Three hollow floor wedges hang across the nose of a toy battle robot, and this part carries them. The nose is an upright face 90 mm wide, with holes for 2.2 mm tapping screws 5.5 mm above the floor, at the middle and 28 mm to each side. Below a height of 15 mm its middle part leans back 1°, so at the holes it lies 0.17 mm behind its foremost line; distances ahead of the nose count from that line. The wedges sit at the same three places. Each turns on two short 2 mm steel pins whose axis lies 10.5 mm above the floor and 8.6 mm ahead of the nose. Inside a wedge there is room for a carrier from 3.5 to 8.0 mm on each side of its middle. The wedges float up 20° and at rest lean their heels on a surface 3.6 mm ahead of the nose. Their tips may be pushed back with 15 N. Indoor use; 100,000 a year.

Six bearings, three screw seats and a stop face are wanted in one cheap piece, so I mould an ABS bar 89 mm wide. It is 3.55 mm deep, which puts its face where the heels rest. A push on a wedge's tip, close to the floor, goes almost straight into that face. The back is hollowed to a 1.5 mm wall and carries two long ribs and a 6 mm post at each screw. The posts stand 0.2 mm out of the back, to reach the nose where it leans away.

The pins' bores lie across the mould's opening direction and would normally need slides. I split each knuckle into two 2 mm leaves instead. The inner leaf's bore is open to the back and the outer one's to the front, so core and cavity form them by passing each other, and together they still surround the pin. The bores are 2.2 mm, to run free. The knuckles span 3.7 to 7.7 mm from each wedge's middle, inside the room given. Six teeth and three tongues dress the top edge.

The part in CadQuery (millimetres):

```python
"""Wedge rail, drawn face up: x runs across the robot, y up from the floor, z forward from the bar's back.

The back lies 0.05 mm ahead of the nose. NOSE_X, RAIL_X and the first figures of WEDGE_AXIS and WEDGE_TOP
are measured along the robot from its rear axle, negative toward the nose.
"""

import math
import cadquery as cq

WALL, THIN = 1.5, 1.3
DRAFT = 1.0
PLAY = 0.2                        # running clearance
PIN = 2.0
CLEAR = 2.4
NOSE_X = -80.4
WEDGE_AXIS = (-89, 10.5)
WEDGE_PITCH = 28
WEDGE_TOP = (-90, 18.7)
WEDGE_YS = (-WEDGE_PITCH, 0, WEDGE_PITCH)
RAIL_X, RAIL_HALF, RAIL_Z, RAIL_SCREW_Z = -84, 44.5, (1.2, 20.5), 5.5
RAIL_TEETH, TOOTH_TOP, TONGUE_TOP, RAIL_RIBS = (7.4, 21.3, 37), 23.4, 21.8, (13.5, 16.6)
RIB_DRAFT = 0.6


def tan(degrees):
    return math.tan(math.radians(degrees))


def inset(points, by):
    """A polygon with every side moved inward."""
    ring = [cq.Vector(x, y, 0) for x, y in points]
    turn = math.copysign(1, sum(a.cross(b).z for a, b in zip(ring, ring[1:] + ring[:1])))
    inward = [cq.Vector(0, 0, turn).cross((b - a).normalized()) for a, b in zip(ring, ring[1:] + ring[:1])]
    return [(p + (m + n) * (by / (1 + m.dot(n)))).toTuple()[:2] for p, m, n in zip(ring, inward[-1:] + inward, inward)]


def drafted(points, z0, z1, lean=DRAFT):
    """A polygon at z0, drawn to z1 with its walls leaning in."""
    ends = ((points, z0), (inset(points, abs(z1 - z0) * tan(lean)), z1))
    low, high = ([cq.Vector(x, y, z) for x, y in ring] for ring, z in ends)
    sides = [[low[k - 1], low[k], high[k], high[k - 1]] for k in range(len(low))]
    faces = [cq.Face.makeFromWires(cq.Wire.makePolygon(corners, close=True)) for corners in (low, high, *sides)]
    return cq.Solid.makeSolid(cq.Shell.makeShell(faces))


def pad(x0, x1, y0, y1, z0, z1, lean=DRAFT):
    return drafted([(x0, y0), (x1, y0), (x1, y1), (x0, y1)], z0, z1, lean)


def post(x, y, d, z0, z1, lean=0.0):
    """A round post or hole, d across at z0, that narrows toward z1."""
    base, way, length = cq.Vector(x, y, z0), cq.Vector(0, 0, z1 - z0), abs(z1 - z0)
    if lean:
        return cq.Solid.makeCone(d / 2, d / 2 - length * tan(lean), length, base, way)
    return cq.Solid.makeCylinder(d / 2, length, base, way)


def rod_along(y, z, d, x0, x1):
    return cq.Solid.makeCylinder(d / 2, abs(x1 - x0), cq.Vector(x0, y, z), cq.Vector(x1 - x0, 0, 0))


def group(solids):
    return cq.Workplane("XY").newObject(solids)


RAIL_DEEP = NOSE_X - 0.05 - RAIL_X
KNUCKLE_Z, KNUCKLE_R, KNUCKLE_LEAVES = RAIL_DEEP + RAIL_X - WEDGE_AXIS[0], 2.5, (3.7, 5.7, 7.7)


def knuckle_slots(leaf, z0, z1):
    """One leaf of each knuckle is open to the front and its neighbour to the back, so that no slide is needed."""
    y, r = WEDGE_AXIS[1], (PIN + PLAY) / 2
    spans = [sorted(x + way * edge for edge in KNUCKLE_LEAVES[leaf:leaf + 2]) for x in WEDGE_YS for way in (1, -1)]
    return group([
        pad(x0, x1, y - r, y + r, z0, z1, -RIB_DRAFT).fuse(rod_along(y, KNUCKLE_Z, 2 * r - 0.01, x0, x1)).clean()
        for x0, x1 in spans
    ])


def rail_pocket():
    return pad(THIN - RAIL_HALF + 0.2, RAIL_HALF - THIN - 0.2, RAIL_Z[0] + WALL, RAIL_Z[1] - WALL, 0, RAIL_DEEP - WALL)


low, high = RAIL_Z
y = WEDGE_AXIS[1]
knuckle = (
    cq.Workplane("YZ")
    .moveTo(y - KNUCKLE_R - 0.15, RAIL_DEEP - 0.5)
    .lineTo(y + KNUCKLE_R + 0.15, RAIL_DEEP - 0.5)
    .lineTo(y + KNUCKLE_R, KNUCKLE_Z)
    .threePointArc((y, KNUCKLE_Z + KNUCKLE_R), (y - KNUCKLE_R, KNUCKLE_Z))
    .close()
    .extrude(10)
    .intersect(group([pad(KNUCKLE_LEAVES[0], KNUCKLE_LEAVES[2], 0, 20, RAIL_DEEP - 0.5, 15, RIB_DRAFT)]))
)
leaves = [leaf.translate((x, 0, 0)).solids().val() for x in WEDGE_YS for leaf in (knuckle, knuckle.mirror("YZ"))]

teeth = [x * way for x in RAIL_TEETH for way in (1, -1)]
outline = cq.Sketch().rect(2 * RAIL_HALF, high - low).vertices().fillet(2)
rail = (
    cq.Workplane("XY", origin=(0, (low + high) / 2, 0))
    .placeSketch(outline)
    .extrude(RAIL_DEEP, taper=2)
    .cut(group([rail_pocket()]))
    .union(group([
        drafted([(x - 3.3, high - 0.6), (x + 3.3, high - 0.6), (x + 2, TOOTH_TOP), (x - 2, TOOTH_TOP)],
                0, RAIL_DEEP - 0.4, 3)
        for x in teeth
    ]))
    .union(group([
        drafted([(x - 3.6, WEDGE_TOP[1] + 0.6), (x + 3.6, WEDGE_TOP[1] + 0.6), (x + 2.6, TONGUE_TOP), (x - 2.6, TONGUE_TOP)],
                0, KNUCKLE_Z + 0.6, DRAFT)
        for x in WEDGE_YS
    ]))
    .union(group(leaves))
    # a screw behind each wedge, and ribs
    .union(group([post(x, RAIL_SCREW_Z, 6, RAIL_DEEP - 1, -0.2, DRAFT) for x in WEDGE_YS]))
    .union(group([pad(1 - RAIL_HALF, RAIL_HALF - 1, level - 0.7, level + 0.7, RAIL_DEEP - 1, 0) for level in RAIL_RIBS]))
    .cut(group([post(x, RAIL_SCREW_Z, CLEAR, -1, RAIL_DEEP) for x in WEDGE_YS]))
    .cut(knuckle_slots(0, KNUCKLE_Z, 0))
    .cut(knuckle_slots(1, KNUCKLE_Z, 15))
)

result = rail
```
